Each jaw of a bag gripper is swung by an air cylinder of 3,016 N, and a pair of these parts passes the force to the jaw's shaft. The datum is the shaft's axis. The shaft is 25 mm thick, with an 8 x 7 x 32 mm key sunk 4 mm into it. The cylinder's eye pushes on a 20 mm pin at 58 mm along the key's direction and 25 mm to the side. The eye takes up 20 mm to each side of the middle; bearing flanges begin at 55.5 mm, so each part has the room between. Both parts share the load, and the jaw swings through 90°. The pin must not wander out. The parts work in cement dust and hang at the end of a robot arm, so they should be light. There are eight on a gripper: 960 a year.

Half the cylinder's force at a 63 mm lever is 95 N m a piece. The key decides the rest: 95 N m at 12.5 mm radius is 7,600 N, on about 3 x 24 mm of key flank, or 106 MPa. 6061-T6 aluminium bears that at a third of steel's weight, if the part is as wide as the room allows. I make it 35 mm, which leaves 0.5 mm and covers the whole key.

The outline is a 44 mm hub and a 36 mm eye joined by straight tangents. The keyway points into the arm, where there is most metal behind it. Both holes are reamed in one set-up, which fixes their distance. The keyway fixes the angle: 0.1° there is 0.11 mm at the pin, more than its reamed fit allows. So the two levers of a pair are stacked the same way up and broached together, with a pin through both eyes, and stay a pair; then they line up and the pin goes through.

An M6 set screw from the eye's outer end holds the pin. The part is milled from a block and the keyway broached.

CAD program (FreeCAD, mm):

```python
"""Jaw lever."""

from math import acos, atan2, cos, degrees, hypot, radians, sin
import FreeCAD as App
import Part
from FreeCAD import Vector

UP = Vector(0, 0, 1)
EAST = Vector(1, 0, 0)


def polar(r, angle):
    return Vector(r * cos(radians(angle)), r * sin(radians(angle)), 0)


SHAFT_D = 25
LEVER_PIN = (58, -25)
KEY = (8, 7, 32, 4)
LEVER_T = 35
LEVER_HUB_R = 22
LEVER_EYE_R = 18
LEVER_PIN_D = 20
LEVER_TAP_D = 6


def reamed(d, at):
    """A through hole from the top of the lever, with its mouth broken by 0.5."""
    r, lead = d / 2, 0.5
    profile = [(0, -1), (r, -1), (r, LEVER_T - lead), (r + lead, LEVER_T), (0, LEVER_T), (0, -1)]
    wire = Part.makePolygon([Vector(x, 0, z) for x, z in profile])
    hole = Part.Face(wire).revolve(Vector(0, 0, 0), UP, 360)
    return hole.translated(Vector(*at, 0))


def keyway(d, key, z0, z1):
    """DIN 6885 keyway of a hub, on +X."""
    return Part.makeBox(keyway_top(d, key), key[0], z1 - z0, Vector(0, -key[0] / 2, z0))


def keyway_top(d, key):
    return d / 2 + key[1] - key[3] + 0.3


def lever_outline():
    pin = Vector(*LEVER_PIN, 0)
    reach = hypot(*LEVER_PIN)
    way, spread = degrees(atan2(LEVER_PIN[1], LEVER_PIN[0])), degrees(acos((LEVER_HUB_R - LEVER_EYE_R) / reach))
    hub = [polar(LEVER_HUB_R, way + s * spread) for s in (1, -1)]
    eye = [pin + polar(LEVER_EYE_R, way + s * spread) for s in (-1, 1)]
    edges = [
        Part.Arc(hub[0], polar(LEVER_HUB_R, way + 180), hub[1]).toShape(),
        Part.LineSegment(hub[1], eye[0]).toShape(),
        Part.Arc(eye[0], pin + polar(LEVER_EYE_R, way), eye[1]).toShape(),
        Part.LineSegment(eye[1], hub[0]).toShape(),
    ]
    return Part.Face(Part.Wire(edges))


part = lever_outline().extrude(UP * LEVER_T)
for d, at in ((SHAFT_D, (0, 0)), (LEVER_PIN_D, LEVER_PIN)):
    part = part.cut(reamed(d, at))

# tapped hole from the end of the eye into the pin hole
tap_depth = LEVER_EYE_R - LEVER_PIN_D / 2 + 1
tap_end = Vector(LEVER_PIN[0] + LEVER_EYE_R, LEVER_PIN[1], LEVER_T / 2)
part = part.cut(Part.makeCylinder(LEVER_TAP_D / 2, tap_depth, tap_end, -EAST))

part = part.cut(keyway(SHAFT_D, KEY, 0, LEVER_T))

result = part.removeSplitter()
Part.show(result)
```
